A lamp drum in a disinfection robot has two end plates and, between them, upright bars that also carry the lamps' parts. Design the bar.

- End plates: inner faces 597 mm apart, each 3 mm thick with a 4.5 mm hole on the bar's axis.
- Front: a 1 mm reflector lies against it. Through it, lamp holders are held by M3 screws on the bar's centre line, 211 mm above and below its middle.
- Back: a lamp ballast, 32 mm wide, held by M4 screws 54 mm above and below the middle.
- From reflector to ballast there is room for up to 20 mm.
- If the drum jams at one end while its motor pushes, each bar sees 48 N crosswise, front to back, between its ends.
- Warm air, UV-C, some peroxide.
- Each robot has six; 1,200 a year.

Every feature is a thread in a straight bar, so I saw 12 mm square 6061 bar to 597 mm and drill and tap it in a jig.

Each end has an M4 thread 11 mm deep; an M4x12 screw through the plate uses 9 mm of it. Two M3 threads at ±211 mm and two M4 threads at ±54 mm run right through from front to back, which is simpler to tap than blind holes and gives both faces what they need.

The jammed drum is the worst case. With both ends held, the moment there is 48 × 597 / 2 = 14,300 N mm. A 12 mm square has a modulus of 288 mm³, so the stress is 50 MPa, a fifth of what the alloy bears. The single M4 screw at each end then sees 14,300 / 6 = 2.4 kN, about 60% of what stainless M4 of class 70 bears. The reflector stiffens the drum further, which I don't count. At 12 mm the bar also leaves 8 mm of the depth free for the ballast's cables.

The part in OpenSCAD (millimetres):

```openscad
// Guard stile.

$fn = 96;

BAY_LOW = 376;
BAY_HIGH = 987;
DOOR_GAP = 4;
END_T = 3;
DRUM_LOW = BAY_LOW + DOOR_GAP;
DRUM_HIGH = BAY_HIGH - DOOR_GAP;
DRUM_INNER = DRUM_HIGH - DRUM_LOW - 2 * END_T;
HOLDER_SPAN = 438;  // the longest tube of IEC 60081 is 437.4
HOLDER_SCREW = 8;
STILE = 12;
BALLAST = [96, 32, 24, 108];
PITCH = 0.7;  // M4, ISO 261, coarse
eps = 0.01;

// Hole down from the origin, to a depth.
module hole(diameter, depth) {
    translate([0, 0, -depth])
        cylinder(d = diameter, h = depth + eps);
}

// Blind thread, with the tap drill running on.
module tapped(size, depth) {
    hole(size, depth);
    hole(size - PITCH, depth + 3 * PITCH);
}

// Hole through the stile from front to back, at height z.
module cross_hole(diameter, z) {
    translate([0, 0, z])
        rotate([90, 0, 0])
            cylinder(d = diameter, h = STILE + 2 * eps, center = true);
}

difference() {
    cube([STILE, STILE, DRUM_INNER], center = true);

    for (end = [0, 180])
        rotate([end, 0, 0])
            translate([0, 0, DRUM_INNER / 2])
                tapped(4, 11);

    for (side = [-1, 1]) {
        cross_hole(3, side * (HOLDER_SPAN / 2 - HOLDER_SCREW));
        cross_hole(4, side * BALLAST[3] / 2);
    }
}
```
